Design the small gear that rolls a robot hand's wrist. It sits on the servo's shaft and drives a nylon wheel. Distances run rearward from the wheel's front face.

- Wheel: 22 teeth, module 1.25, 20° pressure angle, profile shift +0.2, 8.5 mm wide. The centres are 21.6 mm apart.
- Two blocks on the wheel's front face sweep across the gear's end as the wrist turns.
- Shaft: a 4.4 mm square from 3.4 to 8.5 mm, then a 6 mm round shoulder. Its front end has an M3 thread.
- A bearing cap begins at 8.9 mm.
- The servo stalls at 1.1 N m. The wrist reverses often and turns 49° each way.
- The gear must come off from the front, so that the servo can be removed.
- 40 a year, running dry.

The centre distance settles the teeth. Twelve give 21.25 mm, and shifts of 0.2 on the wheel and 0.1 here add 0.375 mm, which meets 21.6 mm. Thirteen would need a strong negative shift and thin roots.

At stall the teeth carry 1.1 / 0.0075 = 147 N. Over a 7.5 mm face, with a form factor of 0.245, that is 64 MPa. Free-cutting brass bears it, runs dry against nylon and is easy to hob. Each tooth is 0.1 mm thin for backlash.

The front stands 1 mm behind the wheel's face, so the wheel's blocks pass clear. The rear face sits on the shaft's shoulder.

A broached 4.45 mm square carries the torque in both directions. An M3 countersunk screw, sunk into the front face, clamps the gear against the shoulder and releases it from the front.

The part in FreeCAD (millimetres):

```python
"""Wrist pinion, about the x axis. x runs rearward, and x = 0 lies 0.4 mm behind the wheel's front face."""

import math
import FreeCAD as App
import Part
from FreeCAD import Vector

M3_CLEAR = 3.4
SUNK_D, SUNK_H = 6.72, 1.66  # countersink for ISO 10642 M3
MODULE = 1.25
PINION_TEETH = 12
PINION_SHIFT = 0.1
BACKLASH = 0.2
GEAR_X = (-0.4, 8.1)
PINION_X = (GEAR_X[0] + 1, GEAR_X[1])  # the wheel's two blocks pass in front of it
SHAFT_FLATS = 4.4
PINION_SQUARE = SHAFT_FLATS + 0.05


def polar(radius, angle):
    """y and z at an angle from the top (+z), toward +y."""
    return radius * math.sin(math.radians(angle)), radius * math.cos(math.radians(angle))


def spline(points):
    curve = Part.BSplineCurve()
    curve.interpolate(points)
    return curve.toShape()


def add_teeth(teeth, shift, start, x0, x1):
    """An involute spur gear about x; start: the angle of the first tooth from the top."""
    angle, r = math.radians(20), MODULE * teeth / 2
    base, tip, root = r * math.cos(angle), r + MODULE * (1 + shift), r - MODULE * (1.25 - shift)
    involute = lambda a: math.tan(a) - a
    half = lambda q: math.degrees((MODULE * (math.pi / 2 + 2 * shift * math.tan(angle)) - BACKLASH / 2) / (2 * r) + involute(angle) - involute(math.acos(min(base / q, 1))))
    radii = [max(base, root) + (tip - max(base, root)) * (k / 4) ** 1.5 for k in range(5)]
    at = lambda q, a: Vector(x0, *polar(q, a))
    edges = []
    for k in range(teeth):
        mid, pitch = start + 360 * k / teeth, 360 / teeth
        rise, fall = ([at(q, mid + s * half(q)) for q in radii] for s in (-1, 1))
        edges += [
            Part.LineSegment(at(root, mid - half(root)), rise[0]).toShape(),
            spline(rise),
            Part.Arc(rise[-1], at(tip, mid), fall[-1]).toShape(),
            spline(fall[::-1]),
            Part.LineSegment(fall[0], at(root, mid + half(root))).toShape(),
            Part.Arc(at(root, mid + half(root)), at(root, mid + pitch / 2), at(root, mid + pitch - half(root))).toShape(),
        ]
    return Part.Face(Part.Wire(edges)).extrude(Vector(x1 - x0, 0, 0))


(front, rear), half = PINION_X, PINION_SQUARE / 2
pinion = add_teeth(PINION_TEETH, PINION_SHIFT, 180 / PINION_TEETH, front, rear)
pinion = pinion.cut(Part.makeBox(rear - front, PINION_SQUARE, PINION_SQUARE, Vector(front, -half, -half)))
pinion = pinion.cut(Part.makeCone(SUNK_D / 2, M3_CLEAR / 2, SUNK_H, Vector(front, 0, 0), Vector(1, 0, 0)))

result = pinion
Part.show(result)
```
